Near the tip of a drone's starboard wing, the upper and lower skins meet in a seam along the leading edge. A strip behind that seam must tie them together.

- Skins: 0.8 mm thick, glued to the strip.
- Leading edge (distance from the aircraft's middle: x forward, z up): 1367: 23, 419; 1510: -9, 437; 1590: -38, 453; 1660: -73, 472; 1730: -121, 496.
- Half thickness of the wing at those places: 8.5, 7.2, 6.3, 5.4 and 4.3 mm.
- Free length: from a lamp seat that ends at 1376 to the tip's plug at 1778. Free depth: 25 mm behind the leading edge.
- Loads: air pressure of about 300 Pa, and bumps against doors and van walls.
- 40 a year.

The leading edge sweeps back and turns up at once, and the wing thins toward the tip. No straight profile fits that, so the strip is printed in PA12 to the inside of the skins.

It starts 2.5 mm behind the leading edge, clear of the seam itself, and ends 11 mm behind it. That gives each skin about 8.5 mm of glued lap. The faces stand almost 0.2 mm off the skins for the glue.

I make it solid. The section is so small here that hollowing it would save only about 11 g, and a solid strip takes bumps better. It spans 1378 to 1776 mm from the aircraft's middle, which is the whole free length but for 2 mm of room at each end. A strip from 1420 to 1710 mm would leave 44 mm of seam by the lamp seat and 68 mm by the tip plug with nothing behind them but the skins' own 0.8 mm edges, and the tip is where bumps come first.

In one piece the strip would be almost 450 mm long, too much for the printer. So it comes in two lengths, which meet at 1577 mm with 0.2 mm between them for the glue. Both are glued in before the wing is closed. The program builds one length at a time: the outer one as it stands, and the inner one with 0 for the 1 in its last line.

The part in FreeCAD (millimetres):

```python
"""Right tip nose strip."""

import math

import FreeCAD as App
import Part
from FreeCAD import Vector

BOND = 0.1  # glue line
WING_WALL = 0.8
JOINT_Y, TIP_Y = 447, 1788
# y, leading and trailing edge, their heights, camber, half thicknesses above and below
WING = [(0, 325, -200, 313, 283, 3, 7.5, 30), (36, 312, -200, 312.5, 283, 3.5, 8.5, 30), (55, 293, -200, 311.5, 283.5, 6, 13, 31),
        (70, 275, -198, 307.5, 284.5, 7.5, 18, 31), (100, 246, -194, 304, 287, 8, 21, 27), (132, 224, -189, 304, 290, 8, 22, 24),
        (178, 205, -184, 308, 295, 8, 21.5, 22), (240, 190, -177, 314, 301, 8, 20.5, 20.5), (330, 172, -168, 322.5, 310.5, 8, 19, 19),
        (447, 155, -158, 333, 323, 7.5, 17.2, 17.2), (830, 101, -141, 368.5, 361.5, 5.8, 13.3, 13.3), (1115, 60, -132, 395, 391, 4.6, 10.5, 10.5),
        (1367, 23, -131, 419, 417, 3.6, 8.5, 8.5), (1510, -9, -138, 437, 435, 2.8, 7.2, 7.2), (1590, -38, -149, 453, 451, 2.3, 6.3, 6.3),
        (1660, -73, -164, 472, 470, 1.8, 5.4, 5.4), (1730, -121, -185, 496, 495, 1.2, 4.3, 4.3), (1800, -179, -212, 525, 525, 0.6, 3, 3)]
WING_STATIONS = [JOINT_Y + BOND, *range(520, 1321, 80), 1385, 1440, 1490, 1535, 1575, 1612, 1646, 1678, 1704, 1727, 1747, 1763, 1777, TIP_Y]
TIP_STRIPS = (1378, 1577, 1776)  # from the lamp seat to the tip's plug, parted to fit the printer
STRIP_DEEP = 11


def faired(rows):
    """A function that runs smoothly through the rows without overshoot, and straight on past the ends."""
    at, values = [r[0] for r in rows], [r[1:] for r in rows]
    steps = [b - a for a, b in zip(at, at[1:])]
    rates = [[(v - u) / h for u, v in zip(a, b)] for a, b, h in zip(values, values[1:], steps)]
    inner = [[3 * (g + h) / ((g + 2 * h) / p + (2 * g + h) / q) if p * q > 0 else 0 for p, q in zip(a, b)] for a, b, g, h in zip(rates, rates[1:], steps, steps[1:])]
    slopes = [rates[0], *inner, rates[-1]]

    def row(s):
        if not at[0] < s < at[-1]:
            k = -1 if s >= at[-1] else 0
            return [v + p * (s - at[k]) for v, p in zip(values[k], slopes[k])]
        k = sum(a <= s for a in at) - 1
        t, h = (s - at[k]) / steps[k], steps[k]
        return [(1 + 2 * t) * (1 - t) ** 2 * a + t * (1 - t) ** 2 * h * p + t * t * (3 - 2 * t) * b + t * t * (t - 1) * h * q for a, b, p, q in zip(values[k], values[k + 1], slopes[k], slopes[k + 1])]
    return row


def spaced(a, b, steps):
    return [a + (b - a) * k / steps for k in range(steps + 1)]


def spline(points):
    curve = Part.BSplineCurve()
    curve.interpolate(Points=points, Parameters=[float(k) for k in range(len(points))])
    return curve.toShape()


def joined(*runs):
    """A closed outline: a spline through each run of points, and straight lines between the runs."""
    edges = []
    for run, following in zip(runs, (*runs[1:], runs[0])):
        edges.append(spline(run))
        edges.append(Part.makeLine(run[-1], following[0]))
    return Part.Wire(edges)


def foil(t):
    """Half thickness of a NACA four-digit section, 1 at most, at t squared of the chord."""
    u = t * t
    return 2.969 * t - 1.26 * u - 3.516 * u ** 2 + 2.843 * u ** 3 - 1.036 * u ** 4


wing_row = faired(WING)


def point(y, t, side):
    """The outside of the wing, with t from 0 at the leading edge to 1 at the trailing edge; side is 1 above and -1 below."""
    le, te, z_le, z_te, camber, above, below = wing_row(y)
    u = t * t
    mean = z_le + (z_te - z_le) * u + camber * u * (1 - u) * (5.2 - 2.6 * u)
    return Vector(le + (te - le) * u, y, mean + side * ((above if side > 0 else below) * foil(t) + WING_WALL * u + BOND / 2))


def point_under(y, t, side, depth):
    """The point that lies depth under the outside."""
    inward = Vector(0, -side, 0).cross(point(y, t + 0.002, side) - point(y, t - 0.002, side))
    inward.normalize()
    slope = inward.dot(point(y + 0.5, t, side) - point(y - 0.5, t, side))
    return point(y, t, side) + inward * (depth * math.hypot(1, min(abs(slope), 1)))


def t_at(x, y):
    le, te = wing_row(y)[:2]
    return math.sqrt(min(max((le - x) / (le - te), 0), 1.1))


def on(x, y, side, depth):
    """The point over or under x, y on that side."""
    t = t_at(x, y)
    for _ in range(4):
        t = t_at(point(y, t, side).x + x - point_under(y, t, side, depth).x, y)
    return Vector(x, y, point_under(y, t, side, depth).z)


def nose_strip(stations, front, play):
    """Lies behind the seam of a leading edge, and laps both skins"""
    depth = WING_WALL + BOND + play

    def section(y):
        le = wing_row(y)[0]
        upper, lower = [[on(le - x, y, side, depth) for x in spaced(front, STRIP_DEEP, 5)] for side in (1, -1)]
        return joined(upper, lower[::-1])
    return Part.makeLoft([section(y) for y in stations], True, False, False, 8)


def make_left_tip_nose_strip(k):
    """One of its two lengths: 0 lies by the lamp seat, 1 by the tip"""
    y0, y1 = TIP_STRIPS[k] + BOND, TIP_STRIPS[k + 1] - BOND
    return nose_strip(WING_STATIONS, 2.5, 0.08).common(Part.makeBox(400, y1 - y0, 300, Vector(-300, y0, 300)))


result = make_left_tip_nose_strip(1).mirror(Vector(0, 0, 0), Vector(0, 1, 0))
Part.show(result)
```
